This piece joins a drone's cargo release to the aircraft. Datum: centre of the release body's top face, z up, y to the rear.

The body offers M3 threads at (±26.4, ±26.4), a 3.3 mm hole at (0, −26.4) and a 3.3 × 4.3 slot, long in y, at (0, 26.4), both 2 deep. A loose lid, 44.4 square and flush with the face, must be held down. Leads run in channels 10 wide and 6 deep, at x −14.3 at the front and x 14.3 at the rear.

From above come either four M3 aircraft screws at (±14.5, ±26.4), each in a spacer 5 across and 7 long, or two 20 mm straps. The screws reach 10 to 14.5 mm below the airframe, and the body has holes 4 across and 4 deep at (14.5, −26.4) and (−14.5, 26.4) for the tips of two of them. A 2 mm pad, 65 × 47, lies on top and should be squeezed by a quarter when screwed down. One aircraft screw can see 56 N. The body's top is 88 square. Outdoor use, up to 60 °C, 150 a year.

Straps and screws share one shape: a 5 mm slab on three ribs, 66 × 67 × 10 mm without its pegs and collars. The gaps between the ribs are 20.3 × 5 mm for the straps, and the 4.4 mm middle rib keeps the lid down.

The aircraft's screws need metal threads. Flanged M3 inserts, 4.5 mm long, go in from below, so the plate rests on their flanges: 56 N on 11.2 mm² is 5 MPa. Insert and spacer stack to 11.5 mm against 12 for plate and pad, which squeezes the pad by 0.5 mm.

Two of these screws stand over the lead channels. Collars 7.6 across and 3 deep keep the leads from under their tips.

Two 3 mm pegs locate the plate. The body's M3 × 8 screws have sunk heads 5.6 across, which centre themselves in their cones: the 3.6 mm holes clear the shanks by 0.3 mm, but the 5.8 mm mouths let a head stand only 0.1 mm off centre. So all four are started before any is tightened. The plate is printed in PETG with the pad's face on the bed and the ribs up. The screw holes narrow by cones, so they need no support.

CAD program (CadQuery, mm):

```python
"""Mounting plate."""

import cadquery as cq

PLAY = 0.3  # clearance round an insert's flange, on the diameter
LEAD_IN = 0.4
EDGE = 0.4  # broken outside edges
M3_CLEAR = 3.6
M3_SINK_D = 5.6
INSERT_D = 4
HEADED_L, FLANGE_D, FLANGE_T = 4.5, 5.5, 0.6  # M3 heat-set inserts with a flange
PEG_D = 3
PEG_H = 1.4
PLATE_X, PLATE_Y, PLATE_H, PLATE_T, PLATE_R = 66, 67, 10, 5, 3
RIB_W, MID_RIB_W = 11, 4.4  # the gaps between them pass 20 mm straps
ROW_Y, OUTER_X, INNER_X = 26.4, 26.4, 14.5
PLATE_SCREWS = [(sx * OUTER_X, sy * ROW_Y) for sy in (-1, 1) for sx in (-1, 1)]
AIRCRAFT_HOLES = [(sx * INNER_X, sy * ROW_Y) for sy in (-1, 1) for sx in (-1, 1)]
OVER_CHANNEL = [(x, y) for x, y in AIRCRAFT_HOLES if x * y > 0]
GUARD_D, GUARD_H = 7.6, 3  # collars that keep the leads from under the two screws over the channels
INSERT_PROUD = 0.6  # an insert's end above the foot of its hole's cone
PLATE_PEGS = [(0, -ROW_Y), (0, ROW_Y)]  # the front one locates the plate, the rear one clocks it
COUNTERBORE_D = 5.8
PLATE_SCREW_Z = 3.6  # the top of a screw's head above the body

gap = PLATE_Y / 2 - RIB_W - MID_RIB_W / 2
plate = (
    cq.Workplane("XY")
    .box(PLATE_X, PLATE_Y, PLATE_H, centered=(True, True, False))
    .edges("|Z")
    .fillet(PLATE_R)
    .faces(">Z")
    .edges()
    .chamfer(EDGE)
    # strap gaps
    .rarray(1, gap + MID_RIB_W, 1, 2)
    .rect(PLATE_X, gap)
    .extrude(PLATE_H - PLATE_T, combine="cut")
)
plate = (
    plate.pushPoints(PLATE_PEGS)
    .circle(PEG_D / 2)
    .extrude(-PEG_H)
    .faces("<Z")
    .edges()
    .chamfer(LEAD_IN)
)
plate = (
    plate.copyWorkplane(cq.Workplane("XY"))
    .pushPoints(OVER_CHANNEL)
    .circle(GUARD_D / 2)
    .extrude(-GUARD_H)
)
plate = (  # the flanges' seats
    plate.copyWorkplane(cq.Workplane("XY", origin=(0, 0, FLANGE_T)))
    .pushPoints(AIRCRAFT_HOLES)
    .circle(FLANGE_D / 2 + PLAY / 2)
    .extrude(-(FLANGE_T + GUARD_H), combine="cut")
)
for places, bore, seat in (
    (PLATE_SCREWS, M3_CLEAR, PLATE_SCREW_Z + (COUNTERBORE_D - M3_SINK_D) / 2),
    (AIRCRAFT_HOLES, INSERT_D, HEADED_L - INSERT_PROUD + (COUNTERBORE_D - INSERT_D) / 2),
):
    plate = (  # a wide mouth, and a cone down to the screw or insert
        plate.copyWorkplane(cq.Workplane("XY", origin=(0, 0, seat)))
        .pushPoints(places)
        .circle(COUNTERBORE_D / 2)
        .extrude(PLATE_H, combine="cut")
        .pushPoints(places)
        .cskHole(bore, COUNTERBORE_D, 90, PLATE_H)
    )

result = plate
```
